- Carries a robot's drive wheel, and takes torque from a gearbox whose shaft must bear none of the wheel's load.
- Datum: gearbox face, on the axis, outward positive.
- Gearbox shaft: 14 mm, ending at 30, with a 5 mm parallel key from 7 to 27. A 35 mm recess round it leaves the axle free to start at 0.
- Bearings: two of 25 x 37 x 7, at 3.2 to 10.2 and 18.2 to 25.2, with a spacer between their inner rings. The housing ends at 28; its lip has a 33.5 mm bore.
- Wheel: a 56 mm H7 recess, 4 deep, its floor at 35; four M6 screws on a 42 mm circle reach 6 mm past that floor. The wheel changes from outside while the axle stays in.
- Load: 315 N at 51, 189 N sideways at the tyre's 75 mm radius, 10 N m.
- 40 a year.

A sleeve with a flange does both jobs: the gearbox shaft slides inside, the bearings sit outside. It is turned from C45, then broached, drilled and tapped.

The keyway reaches 9.3 mm from the axis. At its corners that leaves 2.9 mm of steel under the 25 mm journal; a 20 mm journal would leave 0.4 mm. Bending at the outer bearing is (315 x 29 + 189 x 75)/1380 = 17 MPa before the keyway is taken off, so the key decides the size, not the load.

A 28.5 mm shoulder rests on the outer bearing's inner ring and passes through the housing's lip. At the other end a 1.3 mm groove takes a circlip, which holds both bearings and the spacer on the journal.

The flange is 6 mm thick, 1 mm clear of the housing. Its rim, 55.97 mm, centres the wheel over 4 mm, and its four M6 threads use the full thickness. The keyway runs right through, so a plain broach can cut it.

The model, in CadQuery:

```python
"""Wheel axle. Stays in its bearings when the wheel is changed."""

import cadquery as cq

CARRIER_T = 28
WHEEL_IN = CARRIER_T + 3
REGISTER_D, REGISTER_PLAY, REGISTER_DEEP, AXLE_FLANGE_T, WHEEL_PCD = 56, 0.03, 4, 6, 42  # the wheel's seat on its axle, H7/f7
AXLE_END = WHEEL_IN + REGISTER_DEEP
BEARING_D = 25
BEARING_W = 7
PILOT_H = 3
SPACER_L = 8
END_FLOAT = 0.2
BEARING_AT = (PILOT_H + END_FLOAT, PILOT_H + END_FLOAT + BEARING_W + SPACER_L)
JOURNAL_D = BEARING_D + 0.01
SHOULDER_D = 28.5
CLIP_GROOVE = 23.9
CLIP_SLOT = 1.3
SHAFT_D = 14
KEY_W = 5
KEYWAY_TO = 9.3
LEAD_IN = 0.5

journal, seat, groove = JOURNAL_D / 2, BEARING_AT[1] + BEARING_W, BEARING_AT[0]
rim, back = (REGISTER_D - REGISTER_PLAY) / 2, AXLE_END - AXLE_FLANGE_T
axle = (
    cq.Workplane("XZ")
    .polyline([
        (SHAFT_D / 2, LEAD_IN), (SHAFT_D / 2 + LEAD_IN, 0), (journal - LEAD_IN, 0), (journal, LEAD_IN), (journal, groove - CLIP_SLOT),
        (CLIP_GROOVE / 2, groove - CLIP_SLOT), (CLIP_GROOVE / 2, groove), (journal, groove), (journal, seat), (SHOULDER_D / 2, seat),
        (SHOULDER_D / 2, back), (rim, back), (rim, AXLE_END - LEAD_IN), (rim - LEAD_IN, AXLE_END), (SHAFT_D / 2, AXLE_END),
    ])
    .close()
    .revolve(360, (0, 0, 0), (0, 1, 0))
)
keyway = cq.Workplane("XY").box(KEYWAY_TO, KEY_W, AXLE_END, centered=(False, True, False))  # DIN 6885 keyway
axle = (
    axle.cut(keyway)
    .faces(">Z").workplane(origin=(0, 0, AXLE_END))
    .polarArray(WHEEL_PCD / 2, 45, 360, 4)
    .hole(6)
)

result = axle
```
